This link pushes and pulls a robot's heel from a crank in the calf, and so tilts the foot.

Datum: the lower joint's centre, with the line to the upper centre as the long axis.
- Each end holds a spherical bearing with an outer ring 14 mm across and 5 mm wide. The centres are 359.5 mm apart.
- Force, both ways: 1.6 kN with the foot level, up to 2.8 kN at full toe-down and 4.4 kN at full toe-up, where the drive's peak of 59 N m works on a crank arm of only 13.6 mm.
- The lower joint sits in a slot 12.1 mm wide, in which the link tilts sideways up to 21.5°, at full toe-down with the foot rolled 17°. There the slot's walls reach 8.1 mm past the joint's centre, on the side where the link leaves.
- From 30 to 75 mm up, an ankle tongue comes close in front at full toe-up: stay less than 1.5 mm forward of the line.
- From 130 to 200 mm up, the link runs inside a slim leg: stay between 15 and 40 mm forward of the line.
- 400 a year, for dry indoor use.

The two room limits rule out a straight bar. The link steps 7 mm back past the ankle tongue, then bows 24 mm forward to run inside the leg. All of that lies in one plane, so it can be laser cut from plate, with only the lower end milled thinner, the eyes reamed and the edges broken afterwards.

The bow sets the material. At 2.8 kN the 24 mm offset bends a section 11 mm wide and 6.35 mm thick: 2,800 × 24 / 128 = 525 MPa, plus 40 MPa direct. A push also deepens the bow. In the plate's plane the strut buckles at 11.3 kN, so the offset grows to about 24 / (1 − 2.8 / 11.3) = 32 mm, and the stress to 700 MPa plus 40. That calls for 42CrMo4, quenched and tempered to a yield of 900 MPa, rather than mild steel. Across the plate, a straight strut of this section and length buckles at 3.8 kN.

So the link does not stand the 4.4 kN at full toe-up: pushed that hard, it buckles. The drive's designer is asked for a torque limit that follows the crank's angle and keeps the link to the 2.8 kN it is drawn for. At full toe-up that means 38 N m at the crank instead of 59, which still gives the foot 69 N m. The link must not be run before the drive has that limit.

The slot sets the thickness of the lower end. The eye is 17.6 mm across, 1.8 mm of wall round the ring. Tilted 21.5° at the plate's full 6.35 mm, it would take up 12.4 mm and jam in the 12.1 mm slot. The link would jam above the eye too: where it leaves the slot, its face would stand 8.1 × tan 21.5° + 3.175 / cos 21.5° = 6.6 mm off the slot's middle, and the wall stands only 6.05 mm off. So the lower end is milled to 5 mm thick, equally from both faces, from its tip to 15 mm above the joint's centre. The eye then takes up 11.1 mm, and the face above it stands 5.9 mm off the middle. The eye's two walls, 1.8 × 5 mm each, carry 2.8 kN at 156 MPa. Large radii join the bends and the eyes.

The part in build123d (millimetres):

```python
"""Ankle rod."""

import functools
import math
from build123d import *

SHIN = 480
X, Y, Z = Vector(1, 0, 0), Vector(0, 1, 0), Vector(0, 0, 1)
CUT = Mode.SUBTRACT


def top_view(z):
    return Plane.XY.offset(z)


def outline(*corners):
    """A face from corners (u, v) or (u, v, radius)."""
    points, edges, ends = [Vector(*c[:2]) for c in corners], [], []
    for k, corner in enumerate(corners):
        p, radius = points[k], corner[2] if len(corner) > 2 else 0
        a, b = (points[k - 1] - p).normalized(), (points[(k + 1) % len(points)] - p).normalized()
        half = math.radians(a.get_angle(b)) / 2
        run = radius / math.tan(half)
        ends.append((p + a * run, p + b * run))
        edges.append(Edge.make_three_point_arc(p + a * run, p + (a + b).normalized() * (radius / math.sin(half) - radius), p + b * run) if radius else None)
    lines = [Edge.make_line(a[1], b[0]) if (a[1] - b[0]).length > 1e-5 else None for a, b in zip(ends, ends[1:] + ends[:1])]
    return Face(Wire([e for pair in zip(edges, lines) for e in pair if e]))


def piece(function):
    """Each piece is built once, and given as its one solid."""
    @functools.cache
    @functools.wraps(function)
    def built(*sizes):
        solids = function(*sizes).solids()
        assert len(solids) == 1, f"{function.__name__} is {len(solids)} solids"
        return solids[0]
    return built


CALF_DRIVE = Vector(7, -6, -122)
ANKLE_CRANK, HEEL_LEVER, HEEL_ANGLE, BALL, BALL_WIDTH = 38, 44, 11.5, 14, 12
HEEL = Y.rotate(Axis.X, HEEL_ANGLE) * HEEL_LEVER
ANKLE_CRANK_THICKNESS, ANKLE_ROD_PLATE = 6, 6.35
ANKLE_ROD_TIP = (5, 15)  # the milled lower end: its thickness, and its reach above the joint's centre
ANKLE_CRANK_PIN = CALF_DRIVE + Y.rotate(Axis.X, HEEL_ANGLE + 3) * ANKLE_CRANK + X * (ANKLE_CRANK_THICKNESS + BALL_WIDTH / 2)
ANKLE_ROD = ANKLE_CRANK_PIN - HEEL + Z * SHIN


@piece
def make_ankle_rod():
    """From the heel along x, clear of the ankle and then bowed forward to run inside the slim shin."""
    length, bow, kick, w = ANKLE_ROD.length, 24, 7, 5.5
    with BuildPart() as bar:
        with BuildSketch(top_view(-ANKLE_ROD_PLATE / 2)):
            add(outline((0, -w), (13, -w, 10), (34, -kick - w, 60), (84, -kick - w, 60), (128, bow - w, 40), (205, bow - w, 200), (length - 30, -w, 60), (length, -w),
                        (length, w), (length - 29, w, 60), (206, bow + w, 200), (124.5, bow + w, 50), (80.5, w - kick, 50), (35, w - kick, 60), (14, w, 10), (0, w)))
            with Locations((0, 0), (length, 0)):
                Circle(BALL / 2 + 1.8)
            fillet([v for v in vertices() if abs(abs(v.Y) - w) < 0.01 and min(abs(v.X), abs(v.X - length)) < BALL / 2 + 2], 8)
            with Locations((0, 0), (length, 0)):
                Circle(BALL / 2, mode=CUT)
        extrude(amount=ANKLE_ROD_PLATE)
        thin, reach = ANKLE_ROD_TIP
        with Locations((0, 0, -thin), (0, 0, thin)):  # milled from both faces, to tilt in the heel's slot
            Box(2 * reach, 30, thin, mode=CUT)
    return bar.part


result = make_ankle_rod()
```
